Under a drone's payload tray run two round rails of 25.4 mm drawn tube, true to 0.13 mm. Eight of these parts carry the tray on the rails. Measured from the rail's axis, the tray's underside lies 16 mm up, and its countersunk M3 holes lie 13.5 mm to either side. A 40 kg payload at 1.65 g presses each part down with about 81 N, and landings add knocks. The rail may not be drilled here, and the parts must slide along it to meet the tray's holes. Yearly need: 800.

A ring round the rail with a flat on top does the whole job. The flat is 36 mm wide and 16 mm above the axis, and has two M3 threads 6 mm deep. At 13.5 mm from the middle they pass beside the 25.6 mm bore, not into it. Under the tray, 3.2 mm of metal remains above the bore.

Opposite the flat, a slit ear with one M4 screw closes the ring on the rail. Until it is tightened the clamp slides and turns, so the tray's screws find their threads.

The outline would suit an extruded profile, but 800 pieces of 12 mm use little more than 10 m a year with the saw cuts, which doesn't pay for a die. So the clamp is milled from 6061 bar. Sloping sides lead the load from the flat's edges into the ring.

CAD program (FreeCAD, mm):

```python
"""Tray clamp."""

import math
import FreeCAD as App
import Part
from FreeCAD import Vector

PITCH = {3: 0.5, 4: 0.7, 5: 0.8, 6: 1, 8: 1.25}
CLEAR = {3: 3.4, 4: 4.5, 5: 5.5, 6: 6.6, 8: 9}
LEAD_IN = 0.4
RAIL_D = 25.4
TUBE_PLAY = 0.2
RAIL_SLEEVE = 31
EAR_W, EAR_SCREW, EAR_END = 13, 4.5, 9.5  # pinch ear: width; its screw and its end beyond the sleeve
EAR_SEAT, SPOT_D = 6, 8
SLIT_Y, SLIT_W = 0.5, 1.5
SAW_D, SAW_PAST = 40, 2  # the saw's diameter, and how far it cuts in past the rail's surface
BLEND = 4.5
HANGER_L = 12
HANGER_W = 36
HANGER_H = 16
HANGER_SCREW = 13.5


def polar(r, angle):
    return (r * math.cos(math.radians(angle)), r * math.sin(math.radians(angle)))


X, Y, Z = Vector(1, 0, 0), Vector(0, 1, 0), Vector(0, 0, 1)


def bore(at, along, d, depth):
    return Part.makeCylinder(d / 2, depth, at, along)


def lead_in(at, along, d):
    return Part.makeCone(d / 2 + LEAD_IN, d / 2, LEAD_IN, at, along)


def tapped(at, along, m, depth):
    """A blind thread, with its tap drill three pitches deeper."""
    return [bore(at, along, m, depth), bore(at, along, m - PITCH[m], depth + 3 * PITCH[m])]


def corners(shape, *points):
    """The upright edges at those points of a shape centred on z = 0."""
    return [e for e in shape.Edges
            if any(e.CenterOfMass.distanceToPoint(Vector(x, y, 0)) < 0.01 for x, y in points)]


def roots(d, width, side):
    """Where a lug of that width meets a circle."""
    x = side * math.sqrt(d * d - width * width) / 2
    return (x, width / 2), (x, -width / 2)


def sleeve(d, length, blend=BLEND):
    """A sleeve with its pinch ear toward -x."""
    end = -d / 2 - EAR_END
    tube = Part.makeCylinder(d / 2, length, Vector(0, 0, -length / 2))
    ear = Part.makeBox(-end, EAR_W, length, Vector(end, -EAR_W / 2, -length / 2))
    body = tube.fuse(ear).removeSplitter()
    body = body.makeFillet(blend, corners(body, *roots(d, EAR_W, -1)))
    return body.makeFillet(1, corners(body, (end, EAR_W / 2), (end, -EAR_W / 2)))


def pinch_holes(d):
    seat = Vector(-d / 2 - EAR_SCREW, EAR_SEAT, 0)
    return [
        bore(seat, Y, SPOT_D, d / 2),
        bore(seat, -Y, CLEAR[4], EAR_SEAT - SLIT_Y - SLIT_W / 2),
        bore(seat, -Y, 4, EAR_W),
    ]


def slit(tube, start, end):
    """A saw cut through the ear into the bore; start and end are the ends of the saw's travel."""
    return Part.makeBox(SAW_D, SLIT_W, end - start, Vector(SAW_PAST - tube / 2 - SAW_D, SLIT_Y, start))


# the tray lies on its +x face
outline = [
    (HANGER_H, HANGER_W / 2),
    (HANGER_H, -HANGER_W / 2),
    polar(RAIL_SLEEVE / 2, -99),
    polar(RAIL_SLEEVE / 2, 99),
]
points = [Vector(x, y, -HANGER_L / 2) for x, y in outline]
hanger = Part.Face(Part.makePolygon(points + points[:1])).extrude(Z * HANGER_L)
hanger = hanger.makeFillet(1, corners(hanger, *outline[:2]))
clamp = sleeve(RAIL_SLEEVE, HANGER_L).fuse(hanger).removeSplitter()

cuts = [bore(Vector(0, 0, -HANGER_L / 2), Z, RAIL_D + TUBE_PLAY, HANGER_L)]
for s in (1, -1):
    cuts.append(lead_in(Vector(0, 0, s * HANGER_L / 2), Vector(0, 0, -s), RAIL_D + TUBE_PLAY))
    cuts += tapped(Vector(HANGER_H, s * HANGER_SCREW, 0), -X, 3, 6)
cuts += pinch_holes(RAIL_SLEEVE)
cuts.append(slit(RAIL_D, -SAW_D, SAW_D))
for tool in cuts:
    clamp = clamp.cut(tool)

result = clamp.removeSplitter()
Part.show(result)
```
